- One of two equal halves that grip a drone's arm tube between two flat plates, at the root and under the motor.
- Datum: the tube's axis, mm.
- The tube is 40 across, carbon, 1.5 thick, with a bonded sleeve inside.
- The plates' inner faces lie 29 above and below the axis. M4 bolts run through plates and both halves, 26 to each side.
- The halves must not touch before the tube is gripped.
- At some places a 3 mm dowel, 12 long, goes through the crown into the tube, and must stay in its half.
- Room along the tube: 18. The plates are 64 wide at the narrowest.
- Worst load: about 370 N across the tube, from 107 N of rotor thrust at the arm's end.
- Outdoors, with steady vibration. 960 a year.

Because 960 are needed, one shape serves every position, upper and lower. It is profiled from 6061-T6, faced to 8 mm, then drilled and reamed in a jig.

The half is 28.5 mm high and starts 0.5 mm from the axis. A pair therefore leaves a 1 mm gap, and the bolts squeeze the tube before the halves can meet. Its flat back bears on the plate.

At 64 mm wide it matches the narrowest plate. The 4.5 mm bolt holes then have about 3.75 mm of metal on both sides, toward the bore and toward the outside.

The crown is 9 mm thick over the bore. A 2.97 mm reamed hole through it holds the 3 mm dowel by press fit, and the other 3 mm of the dowel reaches into tube and sleeve. Every half has this hole, used or not, so the shop keeps one part and one jig.

The part in CadQuery (millimetres):

```python
"""Clamp half."""

import cadquery as cq

CLEAR = {3: 3.4, 4: 4.5, 5: 5.5, 6: 6.6}  # clearance holes
TUBE_D = 40
DOWEL_SEAT = 2.97
CLAMP_W, CLAMP_H, CLAMP_T, CLAMP_GAP, CLAMP_BOLT = 64, 58, 8, 1, 26


def holes(points, diameter):
    return cq.Workplane("XY").pushPoints(points).circle(diameter / 2).extrude(CLAMP_H)


result = (
    cq.Workplane("XY", origin=(0, 0, CLAMP_GAP / 2))
    .box(CLAMP_T, CLAMP_W, (CLAMP_H - CLAMP_GAP) / 2, centered=(True, True, False))
    .cut(cq.Workplane("YZ").circle(TUBE_D / 2).extrude(CLAMP_T, both=True))
    .cut(holes([(0, -CLAMP_BOLT), (0, CLAMP_BOLT)], CLEAR[4]))
    .cut(holes([(0, 0)], DOWEL_SEAT))  # one half on each arm takes a dowel
)
```
